- First link of a desktop robot arm, shoulder to elbow, 140 mm between axes. Datum: shoulder axis and middle plane, left positive.
- Drive pulley on the right, face at −13.5 mm: four M3 screws on a 12 mm radius at 45°, a 3 mm dowel at 18 mm radius, 28° rearward, and a locating bush 13 mm outside, 2 mm of it in this part.
- Shoulder bearing, flanged, 6 × 13 × 5 mm (flange 15 × 1.1 mm): flange face at +3.5 mm, located by a steel spacer.
- On the left a 46 mm drive lever turns from +5.5 mm outward. Its rod, with eyes 20.5 mm wide, stays at least 20 mm behind the centre line.
- Elbow: two of the same bearings, inner faces at ±7 mm, with a 13 mm wide forearm between. Other parts start at ±14 mm.
- The forearm works from 38° to 150° to this link.
- Torque at the shoulder 1.02 N·m peak. Indoors.
- Quantity: 200 a year.

The lever decides the section. The link is 18 mm wide at the shoulder, its left face at 4.5 mm to clear the lever by 1 mm. It ramps out to a 27 mm fork at the elbow, whose 6 mm tines stand 15 mm apart round the forearm.

Depth tapers from 25 to 15 mm as the bending moment falls. Five windows leave two 4 mm walls; beside the fifth, the left one thins to 2.8 mm on the ramp. At the first window 1.02 N·m gives 1020 / (2 × 4 × 24.4² / 6) = 1.3 MPa, low for PLA.

The flat right side lies on the bed, with support in the fork, so the layers run along the link. Shoulder and elbow seats are reamed to 12.95 mm in one jig, which sets the 140 mm.

The shoulder bearing has 0.3 mm of room under its flange, so it rests on its spacer. The last rung before the fork is bevelled front and rear, where the forearm and its tail swing past.

The model, in CadQuery:

```python
"""Upper arm. x runs from the shoulder to the elbow, so +y is the front."""

from math import cos, pi, radians, sin
import cadquery as cq

LINK = 140  # upper arm, forearm and all five rods, between centres
LEAD_IN = 0.4
M3_PILOT = 2.5  # for thread-forming screws DIN 7500
PRESS = 0.05  # a reamed hole is so much under or over its steel part
BEARING_D = 13
BEARING_W = 5
FLANGE_W = 1
SEAT_D, FLANGE_SEAT_D = BEARING_D - PRESS, 15.6
SHIM = 1
SHORT_SPACER = 2
LONG_SPACER = 14
CHEEK_IN = 21
PULLEY_T, PULLEY_GAP = 7, 0.5
PULLEY_IN = CHEEK_IN - PULLEY_GAP - PULLEY_T
HUB_W, HUB_CORNER, HUB_SCREW_R = 25, 3, 12
DOWEL_D = 3
DOWEL_R = 18
DOWEL_ANGLE = 28
DOWEL_DEPTH = 4.8
DOWEL_SEAT_D = DOWEL_D - 0.02
ARM_LEFT, ARM_WALL, TINE_T, HEAD_FLATS = 4.5, 4, 6, 20
ARM_TIP_DEPTH = 15
ARM_SUNK = SHORT_SPACER - SHIM  # of the shoulder bearing
SHOULDER_FLOAT = 0.4  # under the flange of each link's shoulder bearing, so that it meets its spacer and the bolt doesn't load the balls
TINE_FLANGE = LONG_SPACER / 2 + BEARING_W
RAMP = (97, 114.5)
ARM_WINDOW, ARM_WINDOW_START, ARM_WINDOW_PITCH, ARM_WINDOWS, ARM_WINDOW_LAND = 14.5, 20, 19, 5, 1.5
FORK_ROOT = ARM_WINDOW_START + ARM_WINDOWS * ARM_WINDOW_PITCH
RUNG_FRONT, RUNG_REAR = 1.2, (2.5, 4.5)


def polar(radius, angle, about=(0, 0)):
    return about[0] + radius * cos(radians(angle)), about[1] + radius * sin(radians(angle))


def mirrored(points):
    """An outline from its half above the x axis."""
    return [*points, *((x, -y) for x, y in reversed(points) if y)]


def corners(flats, about=(0, 0)):
    """An octagon's corners, anticlockwise from the top of its right side."""
    return [polar(flats / 2 / cos(pi / 8), 22.5 + 45 * k, about) for k in range(8)]


HUB_SCREWS = [polar(HUB_SCREW_R, 45 + 90 * k) for k in range(4)]
DOWEL = polar(DOWEL_R, DOWEL_ANGLE)
HUB = mirrored([(HUB_W / 2, HUB_W / 2), (HUB_CORNER - HUB_W / 2, HUB_W / 2), (-HUB_W / 2, HUB_W / 2 - HUB_CORNER)])


def turned(points):
    """A tool turned about the z axis from its half profile."""
    return cq.Workplane("XZ").polyline(points).close().revolve(360, (0, 0), (0, 1))


def bearing_seat(depth, sunk=0.0):
    """The tool for a flanged bearing's seat: down from a face at z = 0, with the flange's recess and a lead-in."""
    step = -sunk - FLANGE_W
    return turned([(0, 0), (FLANGE_SEAT_D / 2, 0), (FLANGE_SEAT_D / 2, step), (SEAT_D / 2 + LEAD_IN, step),
                   (SEAT_D / 2, step - LEAD_IN), (SEAT_D / 2, -depth), (0, -depth)])


def dowel_hole():
    """The tool for a dowel's blind hole: down from z = 0, with a lead-in and the drill's point."""
    r = DOWEL_SEAT_D / 2
    return turned([(0, 0), (r + LEAD_IN, 0), (r, -LEAD_IN), (r, -DOWEL_DEPTH), (0, -DOWEL_DEPTH - 0.6 * r)])


def seat_mouth():
    """The tool for the lead-in of a seat's far end, which takes the locating bush: down from z = 0."""
    return turned([(0, 0), (SEAT_D / 2 + LEAD_IN, 0), (SEAT_D / 2, -LEAD_IN), (0, -LEAD_IN)])


def arm_half(x):
    return (HUB_W + (ARM_TIP_DEPTH - HUB_W) * (x - HUB_W / 2) / (LINK - HUB_W / 2)) / 2


tine_in = PULLEY_IN - TINE_T
head = cq.Workplane("XY").polyline(corners(HEAD_FLATS, (LINK, 0))).close().extrude(PULLEY_IN, both=True)
arm = (
    cq.Workplane("XY")
    .polyline([*HUB, (LINK, -ARM_TIP_DEPTH / 2), (LINK, ARM_TIP_DEPTH / 2)])
    .close()
    .extrude(PULLEY_IN, both=True)
    .union(head)
)

# room for the lever on the left
lever_room = (
    cq.Workplane("XZ")
    .polyline([(-HUB_W, ARM_LEFT), (RAMP[0], ARM_LEFT), (RAMP[1], PULLEY_IN), (-HUB_W, PULLEY_IN)])
    .close()
    .extrude(HUB_W, both=True)
)
arm = arm.cut(lever_room)

right, left = ARM_WALL - PULLEY_IN, ARM_LEFT - ARM_WALL
for k in range(ARM_WINDOWS):
    start = ARM_WINDOW_START + k * ARM_WINDOW_PITCH
    end = start + ARM_WINDOW
    flare = [(end, -tine_in), (end, tine_in), (end - ARM_WINDOW_LAND, tine_in)]
    far_side = flare if k == ARM_WINDOWS - 1 else [(end, right), (end, left)]
    window = (
        cq.Workplane("XZ")
        .polyline([(start, right), *far_side, (start, left)])
        .close()
        .extrude(HUB_W, both=True)
    )
    arm = arm.cut(window)
fork = cq.Workplane("XZ").center(FORK_ROOT + LINK / 2, 0).rect(LINK, 2 * tine_in).extrude(HUB_W, both=True)
arm = arm.cut(fork)

# the last rung is eased for the forearm in front, and for its tail behind
rung, half = FORK_ROOT - ARM_WINDOW_PITCH + ARM_WINDOW, arm_half(FORK_ROOT)
for outline in (
    [(FORK_ROOT - 2 * RUNG_FRONT, half + RUNG_FRONT), (FORK_ROOT, half - RUNG_FRONT), (FORK_ROOT, half + RUNG_FRONT)],
    [(rung, -HUB_W), (FORK_ROOT, -HUB_W), (FORK_ROOT, RUNG_REAR[1] - half), (rung, RUNG_REAR[0] - half)],
):
    arm = arm.cut(cq.Workplane("XY").polyline(outline).close().extrude(tine_in, both=True))

shoulder_seat = bearing_seat(ARM_LEFT + PULLEY_IN, ARM_SUNK + SHOULDER_FLOAT)
tine_seat = bearing_seat(TINE_T, PULLEY_IN - TINE_FLANGE).translate((LINK, 0, PULLEY_IN))
arm = (
    arm.cut(shoulder_seat.translate((0, 0, ARM_LEFT)))
    .cut(seat_mouth().translate((0, 0, PULLEY_IN)).mirror("XY"))
    .cut(dowel_hole().translate((DOWEL[0], -DOWEL[1], PULLEY_IN)).mirror("XY"))
    .cut(tine_seat)
    .cut(tine_seat.mirror("XY"))
    .cut(cq.Workplane("XY").pushPoints(HUB_SCREWS).circle(M3_PILOT / 2).extrude(HUB_W, both=True))
)

result = arm
```
